- Closes the rod end of a clamp's flat air cylinder, guides and seals the rod, and lets in the opening air.
- Datum: rod axis and the housing's bottom face, which the cap bears on; depths downward, x forward, mm.
- Rod: Ø24.95. Bush: Ø38.08 × 14, pressed in. Rod seal: 25 × 33 × 5.
- Barrel below: outside 100 × 70 with R21.5 corners, bore 89 × 59. An end O-ring of 1.78 cord runs 2.9 outside the bore.
- Four M8 tie bolts pass at x ±56, y ±27.
- Two 6 mm dowels, 16 long, at x 40, y ±27 locate it on the housing.
- Hose: 1/4-18 NPT, from the rear, on the centre line.
- Footprint available: 133 × 82.
- 6 bar; dusty welding cell; 1,000 a year.

The gland, barrel seat and dowels must line up, or the rod binds. Milling them in one block of 6061-T6 keeps them true to each other, and at this volume no casting tool is needed. The block is 131 × 74 × 25 mm.

From the top, a 38 mm seat takes the bush, a 33 mm seat the seal, and a 25.4 mm hole clears the rod. So the bush also traps the seal, with no extra retainer.

Below, a recess 3 mm deep locates the barrel with 0.2 mm of play all round. The O-ring groove in its floor is 1.35 mm deep, which squeezes the 1.78 mm cord by 24%.

Air runs from the port through a 6 mm passage, then down a 5 mm hole 36 mm behind the rod, inside the bore. The passage stops about 10 mm short of the bush seat, so the gland stays sealed.

The part in CadQuery (millimetres):

```python
"""Upper cap."""

import math
import cadquery as cq

DRILL_POINT = 140
INCH = 25.4  # the O-ring groove has the width of a stock cutter


# A bore is (d, depth, pilot, pilot_depth, lead): finished size, the drilled hole under it, lead-in chamfer
def reamed(d, depth, lead=0.5):
    return d, depth, d - 0.2, depth + 1, lead


def tight(b):
    """A dowel's hole, reamed under size so that the dowel stays in it."""
    d, *rest = b
    return d - 0.03, *rest


def point_length(d):
    return d / 2 / math.tan(math.radians(DRILL_POINT / 2))


LEAD = 0.5  # lead-in chamfer of the bush seat
CAP_LENGTH, CAP_WIDTH, CAP_CORNER = 131, 74, 2
UPPER_CAP_HIGH = 25
CAP_LINE_AT, CAP_LINE_WIDE, CAP_LINE_DEEP = 7, 1, 0.5
BORE_X, BORE_Y, BORE_R, BARREL_WALL = 89, 59, 16, 5.5  # a flat bore with round corners and the area of an 80 mm circle
BARREL_SEAT = 3
BARREL_PLAY = 0.2
END_RING_R = BORE_R + 2.9
END_GROOVE_WIDE = 3 / 32 * INCH
END_GROOVE_DEEP = 1.35
TIE_X = 56
TIE_Y = 27
TIE_HOLE_D = 8.5
TIES = [(x, y) for x in (-TIE_X, TIE_X) for y in (-TIE_Y, TIE_Y)]
CAP_DOWEL_X = 40
CAP_DOWEL = reamed(6, 9)
PORT = (13.62, 10.5, 11.1, 14, 0.3)
PORT_TAPER = 1 / 16
PORT_Z = 11
PASSAGE_D, PASSAGE_X, PASSAGE_Z = 6, -36, 9
ROD_SEAL_D = 33
ROD_SEAL_ROOM = 5.3
BUSH_SEAT_D = 38
BUSH_LENGTH = 14
GLAND_D = 25.4


def rounded_block(length, width, corner, z, high):
    return cq.Workplane("XY", origin=(0, 0, z)).rect(length, width).extrude(high).edges("|Z").fillet(corner)


def oval(r, z, high):
    """A block with an outline parallel to the bore, with corner radius r."""
    return rounded_block(BORE_X + 2 * (r - BORE_R), BORE_Y + 2 * (r - BORE_R), r, z, high)


def turned(profile):
    """A solid of revolution about z through (radius, z)."""
    return cq.Workplane("XZ").polyline(profile).close().revolve(360, (0, 0), (0, 1)).val()


def hole(b):
    """What a tapped or reamed hole takes away: its mouth is at the origin and it runs down z."""
    d, depth, pilot, pilot_depth, lead = b
    r, p = d / 2, pilot / 2
    return turned([(0, 0), (r + lead, 0), (r, -lead), (r, -depth), (p, -depth), (p, -pilot_depth), (0, -pilot_depth - point_length(pilot))])


def drilled(d, depth):
    return turned([(0, 0), (d / 2, 0), (d / 2, -depth), (0, -depth - point_length(d))])


def face_at(at, toward):
    """A place whose z points out of a face."""
    return cq.Location(cq.Plane(origin=at, xDir=(0, 1, 0), normal=toward))


def cap_block(inset, z, high):
    return rounded_block(CAP_LENGTH - 2 * inset, CAP_WIDTH - 2 * inset, CAP_CORNER - inset, z, high)


def end_cap(high, passage_end):
    """The cap before its gland and dowel holes, drawn upside down: z is the depth below the housing, the barrel's seat is on top, the port at the rear."""
    ties = cq.Workplane("XY").pushPoints(TIES).circle(TIE_HOLE_D / 2).extrude(high)

    line_z = CAP_LINE_AT - CAP_LINE_WIDE / 2
    line = cap_block(-1, line_z, CAP_LINE_WIDE).cut(cap_block(CAP_LINE_DEEP, line_z, CAP_LINE_WIDE))

    seat = oval(BORE_R + BARREL_WALL + BARREL_PLAY, high - BARREL_SEAT, BARREL_SEAT)

    groove_z = high - BARREL_SEAT - END_GROOVE_DEEP
    groove = oval(END_RING_R + END_GROOVE_WIDE / 2, groove_z, END_GROOVE_DEEP).cut(
        oval(END_RING_R - END_GROOVE_WIDE / 2, groove_z, END_GROOVE_DEEP)
    )

    # The taper thread is drawn parallel, at the major diameter of its inner end
    d, depth, pilot, pilot_depth, lead = PORT
    fall = PORT_TAPER * depth
    port = hole((d - fall, depth, pilot, pilot_depth, lead + fall / 2))
    passage = drilled(PASSAGE_D, CAP_LENGTH / 2 + passage_end)

    return (
        cap_block(0, 0, high)
        .cut(ties)
        .cut(line)
        .cut(seat)
        .cut(groove)
        .cut(port.moved(face_at((-CAP_LENGTH / 2, 0, PORT_Z), (-1, 0, 0))))
        .cut(passage.moved(face_at((-CAP_LENGTH / 2, 0, PASSAGE_Z), (-1, 0, 0))))
    )


UPPER_PASSAGE_END = PASSAGE_X + PASSAGE_D

floor = UPPER_CAP_HIGH - BARREL_SEAT
# Gland: bush seat with a lead-in, seal seat, clearance bore
gland = turned([
    (0, 0),
    (BUSH_SEAT_D / 2 + LEAD, 0),
    (BUSH_SEAT_D / 2, LEAD),
    (BUSH_SEAT_D / 2, BUSH_LENGTH),
    (ROD_SEAL_D / 2, BUSH_LENGTH),
    (ROD_SEAL_D / 2, BUSH_LENGTH + ROD_SEAL_ROOM),
    (GLAND_D / 2, BUSH_LENGTH + ROD_SEAL_ROOM),
    (GLAND_D / 2, floor),
    (0, floor),
])
cap = (
    end_cap(UPPER_CAP_HIGH, UPPER_PASSAGE_END)
    .cut(gland)
    .cut(drilled(PASSAGE_D - 1, floor - PASSAGE_Z).moved(cq.Location((PASSAGE_X, 0, floor))))
)
for y in (-TIE_Y, TIE_Y):
    cap = cap.cut(hole(tight(CAP_DOWEL)).moved(face_at((CAP_DOWEL_X, y, 0), (0, 0, -1))))

result = cap
```
